Each link of a toy vehicle's plastic track needs a soft tread block so that it grips smooth floors and carpet. Please design the block.

Heights are from the link's inner running surface, positive toward the floor. The link has an oval pocket, 12.6 × 2.6 mm with round ends, its floor at 1.0 and its rim at 1.7. Two 1.85 mm holes, 10.2 mm apart on the long axis and countersunk on the pocket side, go through to height 0. There they open into 2.2 mm bores that end at −1.3. Wheels pass just beyond, so nothing may stick out. The block's top should stand at 3.3.

At worst one block carries the whole vehicle, 4 N, with about 3 N of drag. It is pressed in dry, without glue, and must not fall out. A single vehicle uses 114, which makes 5.7 million a year.

At millions a year, the block has to come out of a simple two-part mould and go in with one push. TPE does both and gives the grip.

The body is 12.5 × 2.5 mm, 0.1 under the pocket each way. The pocket's rim takes the drag, so the pegs only have to hold the block in. Above the rim it tapers by 12° to the top at 3.3, where the edges are rounded by 0.4 mm; the wider base keeps so narrow a block from folding over.

Two 1.8 mm pegs pass through the holes. Just below each hole a bead of 2.1 mm opens out in the wider bore, so it must squeeze by 0.25 mm to come back. The bead is ramped on both sides: one ramp helps it through the hole, the other lets it strip from the mould without a slide. The pegs narrow to 1.5 mm and end flush at −1.3, clear of the wheels.

The part in OpenSCAD (millimetres):

```openscad
// Track pad.

$fn = 96;

SHOE_T = 1;
PAD_X = 2.6;
PAD_L = 12.6;
PAD_W = 2.6;
PAD_TOP = 3.3;
PAD_TAPER = 12;
RIM_TOP = 1.7;
PAD_FILLET = 0.4;
PEG_Y = 5.1;
PEG_D = 1.8;
PEG_TIP_D = 1.5;
PEG_BEAD_D = 2.1;
PEG_BEAD_AT = 0.3;
GUIDE_H = 1.3;
eps = 0.01;

// one round end of the pad: straight rim, tapered flank, rounded top edge
module pad_end() {
    r = (PAD_W - 0.1) / 2;
    top_r = r - (PAD_TOP - RIM_TOP) * tan(PAD_TAPER);
    arc_r = top_r - PAD_FILLET * tan((90 - PAD_TAPER) / 2);
    arc_z = PAD_TOP - PAD_FILLET;
    steps = 16;

    rotate_extrude()
        polygon(concat(
            [[0, SHOE_T], [r, SHOE_T], [r, RIM_TOP]],
            [for (i = [0 : steps])
                let (a = PAD_TAPER + (90 - PAD_TAPER) * i / steps)
                [arc_r + PAD_FILLET * cos(a), arc_z + PAD_FILLET * sin(a)]],
            [[0, PAD_TOP]]
        ));
}

module peg() {
    rotate_extrude()
        polygon([
            [0, -GUIDE_H],
            [PEG_TIP_D / 2, -GUIDE_H],
            [PEG_BEAD_D / 2, -PEG_BEAD_AT],
            [PEG_D / 2, 0],
            [PEG_D / 2, SHOE_T + eps],
            [0, SHOE_T + eps]
        ]);
}

translate([PAD_X, 0, 0])
    union() {
        hull()
            for (side = [-1, 1])
                translate([0, side * (PAD_L - PAD_W) / 2, 0])
                    pad_end();

        // tapered pegs, whose beads spring out under the link's shoe
        for (side = [-1, 1])
            translate([0, side * PEG_Y, 0])
                peg();
    }
```
